We need the fixed beam of a belt-driven axis, 200 a year, for dry halls. Heights are from its foot, widths from its centre plane.

- It holds two 8 mm hardened shafts at ±22, 29 high, open outward to the carriage's balls.
- The carriage is 96 mm long and travels 270 mm, with a 15 mm buffer at each end. Its underside is 37 high over the beam. Its legs hang to 18.5 high; their inner faces are at ±24.5, or ±23.3 below the shafts.
- A 15 mm belt runs above, with clamps 23.6 wide reaching down to 25.8 high. It returns at 11.6 to 14 high.
- End plates take M5 screws at ±14, 19.5 high, and 4 mm dowels at ±16.5, 7 high.
- The machine bed has M6 threads at ±34, 50 mm pitch.
- Limit switches need M3 nut strips, 7 × 3 mm, along the side.

The belt squeezes the rail endwise with up to 790 N.

Nearly every feature runs lengthwise, so the rail is a 6063 extrusion, sawn to 270 + 96 + 30 = 396 mm.

The shaft seats are open at the sides for the balls. Their lips close to 7.5 mm, so an 8 mm shaft cannot come out sideways. The shafts therefore go in while the lips stand open, and the lips are then rolled onto them.

A trough 25 mm wide with its floor at 24.5 mm takes the belt clamps. Below it, a closed cavity takes the returning belt. The metal between cavity and waist carries the M5 end threads, with at least 2 mm of wall beside them.

The foot is 78 mm wide with 3 mm flanges. Eight 6.6 mm holes a side start 23 mm from each end, and the 10 mm screw heads reach just to the flange's edge. A side slot with a 4.2 mm mouth and a 7.4 mm high chamber holds the switch nuts anywhere along the rail.

The part in CadQuery (millimetres):

```python
"""Rail."""

import cadquery as cq

PITCH = {2: 0.4, 2.5: 0.45, 3: 0.5, 4: 0.7, 5: 0.8, 6: 1}
RAIL_L, RAIL_W, RAIL_H = 396, 78, 36
FLANGE_T, WALL_Y, SHOULDER_Z, WAIST_Y, LIP_Y = 3, 25.5, 14, 18.5, 23.4
FOOT_PITCH, FOOT_COUNT, FOOT_Y, FOOT_D = 50, 8, 34, 6.6  # for ISO 4762 M6 screws
GUIDE_D, GUIDE_Y, GUIDE_Z = 8, 22, 29
SIDE_SLOT_Z, SIDE_SLOT_GAP, SIDE_SLOT_H, SIDE_SLOT_LIP, SIDE_SLOT_FLOOR = 7.3, 4.2, 7.4, 24, 20
TROUGH_Y, TROUGH_Z, LEDGE_Z = 12.5, 24.5, 29.5  # trough under the belt
RAIL_SCREWS = [(y, 19.5) for y in (-14, 14)]  # y, z
RAIL_DOWELS = [(y, 7) for y in (-16.5, 16.5)]  # y, z
RAIL_THREAD = 14
DOWEL_D = 4
DOWEL_DEPTH = 8
DOWEL_CORE = 3.7
DOWEL_PRESS = DOWEL_D - 0.02
FOOT_HOLES = [((i - (FOOT_COUNT - 1) / 2) * FOOT_PITCH, y) for y in (-FOOT_Y, FOOT_Y) for i in range(FOOT_COUNT)]


def both_sides(half):
    """The corners of a symmetric outline from those of its right half."""
    return half + [(-u, *rest) for u, *rest in reversed(half)]


def outline(corners):
    """A polygon from corners (u, v) or (u, v, radius)."""
    face = cq.Face.makeFromWires(cq.Wire.makePolygon([cq.Vector(*c[:2]) for c in corners], close=True))
    for radius in sorted({c[2] for c in corners if len(c) > 2}):
        spots = [cq.Vector(*c[:2]) for c in corners if c[2:] == (radius,)]
        face = face.fillet2D(radius, [v for v in face.Vertices() if any((v.Center() - s).Length < 1e-4 for s in spots)])
    return face.outerWire()


def rail_section(seat_d=GUIDE_D, spread=0):
    """With a spread, the lips stand open by so much, as they do until they are rolled onto the shafts."""
    low, high = SIDE_SLOT_Z - SIDE_SLOT_GAP / 2, SIDE_SLOT_Z + SIDE_SLOT_GAP / 2
    floor, roof = SIDE_SLOT_Z - SIDE_SLOT_H / 2, SIDE_SLOT_Z + SIDE_SLOT_H / 2
    flange = [(RAIL_W / 2, 0, 0.4), (RAIL_W / 2, FLANGE_T, 1), (FOOT_Y + 0.4, FLANGE_T), (FOOT_Y, FLANGE_T - 0.3), (FOOT_Y - 0.4, FLANGE_T), (WALL_Y, FLANGE_T)]
    slot = [(WALL_Y, low, 0.4), (SIDE_SLOT_LIP, low, 0.4), (SIDE_SLOT_LIP, floor), (SIDE_SLOT_FLOOR, floor, 0.4),
            (SIDE_SLOT_FLOOR, roof, 0.4), (SIDE_SLOT_LIP, roof), (SIDE_SLOT_LIP, high, 0.4), (WALL_Y, high, 0.4)]
    waist = [(WALL_Y, SHOULDER_Z, 1.5), (21, SHOULDER_Z, 1.5), (WAIST_Y, 16.5, 1.5), (WAIST_Y, 21, 1.5), (LIP_Y, 23.6 - spread, 0.4)]
    crown = [(LIP_Y, 34.4 + spread, 0.4), (21.5, RAIL_H, 1), (16.6, RAIL_H, 1.5), (15.5, LEDGE_Z, 1), (TROUGH_Y, LEDGE_Z, 0.4), (TROUGH_Y, TROUGH_Z, 0.4)]
    cavity = [(12.5, 2.5, 1), (12.5, 11, 1), (17, 11, 0.6), (17, 12.5, 0.6), (15, 14.5, 0.6), (9, 14.5, 1.5), (9, 22, 1)]
    section = (
        cq.Sketch()
        .face(outline(both_sides(flange + slot + waist + crown)))
        .face(outline(both_sides(cavity)), mode="s")  # way of the belt's return run
        .push([(-GUIDE_Y, GUIDE_Z), (GUIDE_Y, GUIDE_Z)])
        .circle(seat_d / 2, mode="s")  # seats for 8 mm h6 shafts
        .push(RAIL_SCREWS)
        .circle((5 - PITCH[5]) / 2, mode="s")
        .push(RAIL_DOWELS)
        .circle(DOWEL_CORE / 2, mode="s")
        .reset()
    )
    if spread:
        mouth_y = GUIDE_Y + seat_d / 2
        section = section.push([(-mouth_y, GUIDE_Z), (mouth_y, GUIDE_Z)]).rect(seat_d, seat_d, mode="s").reset()
    return section


spread = 0

rail = cq.Workplane("YZ", origin=(-RAIL_L / 2, 0, 0)).placeSketch(rail_section(spread=spread)).extrude(RAIL_L)
rail = rail.cut(cq.Workplane("XY").pushPoints(FOOT_HOLES).circle(FOOT_D / 2).extrude(FLANGE_T))
for end in (-1, 1):
    face = cq.Workplane("YZ", origin=(end * RAIL_L / 2, 0, 0))
    rail = rail.cut(face.pushPoints(RAIL_SCREWS).circle(5 / 2).extrude(-end * RAIL_THREAD, combine=False))
    rail = rail.cut(face.pushPoints(RAIL_DOWELS).circle(DOWEL_PRESS / 2).extrude(-end * DOWEL_DEPTH, combine=False))

result = rail
```
